Half of the output torque of a robot joint passes through this part: 11 N m at peak. It holds the rear ends of three planet pins and ties them to the output flange. z starts at the output face, angles at +x.

- Flange: face z = 11.6, pilot 32.58 mm from z = 10; three M2.5 threads on 28 mm at 95, 215 and 335°.
- Main bearing: inner ring 35 mm bore, top at z = 11, to be clamped through a 0.2 mm shim, 38 mm across.
- Pins: 4 mm, radius 13.5, at 35, 155 and 275°, ending at z = 22.4; they must not walk out.
- Planets: 21.5 mm across; with their washers they need z = 11.6 to 19.3.
- Tail bearing: bore 35 mm, z = 19.4 to 24.4, 680 N, must be free to slide.
- Motor's rotor bearing: 18 mm across, z = 20.4 to 24.4, with 0.5 mm for a wave washer in front.
- Sun gear: 7.3 mm, through the middle.

2,000 a year.

Three bearings and a pilot must share one axis, so the cage is turned as a cup, and the bays for the planets are milled out of its wall. 7075-T6 is chosen for the narrow legs that remain.

Each bay is 22.4 mm across and clears its planet by 0.45 mm. The legs between them stand on the flange. Each passes 11 / (0.014 × 3) = 262 N; a class 12.9 screw at 1.2 N m clamps with about 2,400 N, and friction at 0.15 holds 360 N. The legs' feet reach into the main bearing and centre on the flange, and a step at z = 11.18 clamps the inner ring.

The pin bores are 4.07 mm, so the pins do not fight the pilot; retaining compound fills the gap. Above z = 22.6 they narrow to 3.6 mm, which stops the pins.

The tail journal's shoulder stays 0.3 mm short of the bearing, to let it slide, and the journal is turned to 34.96 mm, +0/-0.01. The bearing's bore may be as small as 34.988 mm, and at 80 °C the aluminium outgrows the steel ring by 35 × 0.0000115 × 60 = 0.024 mm, so a journal of 34.99 mm could grip by 0.026 mm. This one keeps at least 34.988 - 34.96 - 0.024 = 0.004 mm of play when warm, and has up to 0.05 mm at 20 °C.

The part in build123d (millimetres):

```python
"""Carrier cage. Three legs between the planets centre on the flange and clamp the main bearing's inner ring; the plate runs in the tail bearing."""

from math import cos, hypot, radians, sin
from build123d import *

LEAD_IN = 0.3
BREAK = 0.2
CARRIER_ANGLE = 35  # of the first planet
CLEARANCE = {2: 2.2, 2.5: 2.7}
CBORE_D = 5  # for the heads of M2.5 cap screws
REAM_STOCK = 0.2
TIGHT = 0.01
TAIL_SLIDE = 0.04  # the tail journal is turned so much under its bearing's bore, +0/-0.01, to slide even when warm
MAIN_BEARING = (35, 47, 7)  # 6807, 4.0 kN static; clamped on both rings
TAIL_BEARING = (35, 44, 5)  # 6707, 1.6 kN static; the carrier slides in it
ROTOR_BEARING = (12, 18, 4)  # 6701
NEEDLE_CAGE = (4, 7, 7)
THRUST_WASHER = (4, 10, 0.3)
MAIN_Z = 4
TAIL_Z = 19.4
ROTOR_BEARING_Z = 20.4
MAIN_TOP = MAIN_Z + MAIN_BEARING[2]
TAIL_TOP = TAIL_Z + TAIL_BEARING[2]
SHIM_T, NIP = 0.2, 0.02  # a shim behind each ring of the main bearing, picked in steps of 0.02 to stand so much proud
CLAMP_Z = MAIN_TOP + SHIM_T - NIP
WAVE_T = 0.5  # room of the wave washer in front of the rotor's bearing
WAVE_Z = ROTOR_BEARING_Z - WAVE_T
MODULE = 0.5
SUN_TEETH = 12
PLANET_TEETH = 42
PLANETS = 3
ORBIT_R = MODULE * (SUN_TEETH + PLANET_TEETH) / 2
PLANET_ANGLES = [CARRIER_ANGLE + k * 360 / PLANETS for k in range(PLANETS)]
PLANET_PLAY = 0.1  # along the pin
CAGE_PILOT_D = 32.6
FLANGE_TOP = 11.6
PIN_D = 4
PIN_STOP_Z = 22.6
PIN_PLAY = 0.07  # the pilot alone centres the cage; retaining compound fills this round the pins
CAGE_Z = FLANGE_TOP + 2 * THRUST_WASHER[2] + NEEDLE_CAGE[2] + PLANET_PLAY  # underside of the cage's plate
CAGE_D, CAGE_LIP_D, TAIL_FLOAT = 37.4, 15.6, 0.3
FOOT_D, FOOT_Z = 34.8, 10.2  # the cage's feet reach into the main bearing, round the flange's pilot
CAGE_SCREW_PCD = 28
CAGE_HEAD_Z = 21.8
BAY_D, LEG_ID = 22.4, 21  # room of each planet, inside of the legs between them
LEG_ANGLES = [a + 180 / PLANETS for a in PLANET_ANGLES]


def polar(r, angle):
    return r * cos(radians(angle)), r * sin(radians(angle))


def on_circle(d, angles):
    return [polar(d / 2, a) for a in angles]


PIN_SPOTS = on_circle(2 * ORBIT_R, PLANET_ANGLES)
LEG_SPOTS = on_circle(CAGE_SCREW_PCD, LEG_ANGLES)
UP = (Align.CENTER, Align.CENTER, Align.MIN)
CAGE = [(CAGE_PILOT_D, FOOT_Z, LEAD_IN), (FOOT_D, FOOT_Z, BREAK), (FOOT_D, CLAMP_Z), (CAGE_D, CLAMP_Z), (CAGE_D, TAIL_Z - TAIL_FLOAT),
        (TAIL_BEARING[0] - TAIL_SLIDE, TAIL_Z - TAIL_FLOAT), (TAIL_BEARING[0] - TAIL_SLIDE, TAIL_TOP, LEAD_IN), (ROTOR_BEARING[1] + TIGHT, TAIL_TOP, LEAD_IN),
        (ROTOR_BEARING[1] + TIGHT, WAVE_Z), (CAGE_LIP_D, WAVE_Z), (CAGE_LIP_D, CAGE_Z), (LEG_ID, CAGE_Z), (LEG_ID, FLANGE_TOP), (CAGE_PILOT_D, FLANGE_TOP)]


def chamfered(corners):
    """The (radius, z) points of a half section, with its chamfers cut."""
    points = []
    for k, (d, z, *cut) in enumerate(corners):
        for other in (corners[k - 1], corners[(k + 1) % len(corners)]) if cut else ():
            share = cut[0] / hypot((other[0] - d) / 2, other[1] - z)
            points.append((d / 2 + share * (other[0] - d) / 2, z + share * (other[1] - z)))
        if not cut:
            points.append((d / 2, z))
    return points


def half_section(corners):
    with BuildSketch(Plane.XZ) as section:
        Polygon(*chamfered(corners), align=None)
    return section.sketch


with BuildPart() as cage:
    revolve(half_section(CAGE), Axis.Z)
    with Locations(*[(*spot, FOOT_Z) for spot in PIN_SPOTS]):
        Cylinder(BAY_D / 2, CAGE_Z - FOOT_Z, align=UP, mode=Mode.SUBTRACT)
    with Locations(*[(*spot, CAGE_Z) for spot in PIN_SPOTS]):
        Cylinder((PIN_D + PIN_PLAY) / 2, PIN_STOP_Z - CAGE_Z, align=UP, mode=Mode.SUBTRACT)
        Cone(PIN_D / 2 + LEAD_IN, PIN_D / 2 - LEAD_IN, 2 * LEAD_IN, align=UP, mode=Mode.SUBTRACT)
    with Locations(Plane.XY.offset(TAIL_TOP)):
        with Locations(*PIN_SPOTS):
            Hole((PIN_D - 2 * REAM_STOCK) / 2, TAIL_TOP - CAGE_Z)
        with Locations(*LEG_SPOTS):
            CounterBoreHole(CLEARANCE[2.5] / 2, CBORE_D / 2, TAIL_TOP - CAGE_HEAD_Z, TAIL_TOP - FLANGE_TOP)

result = cage.part
```
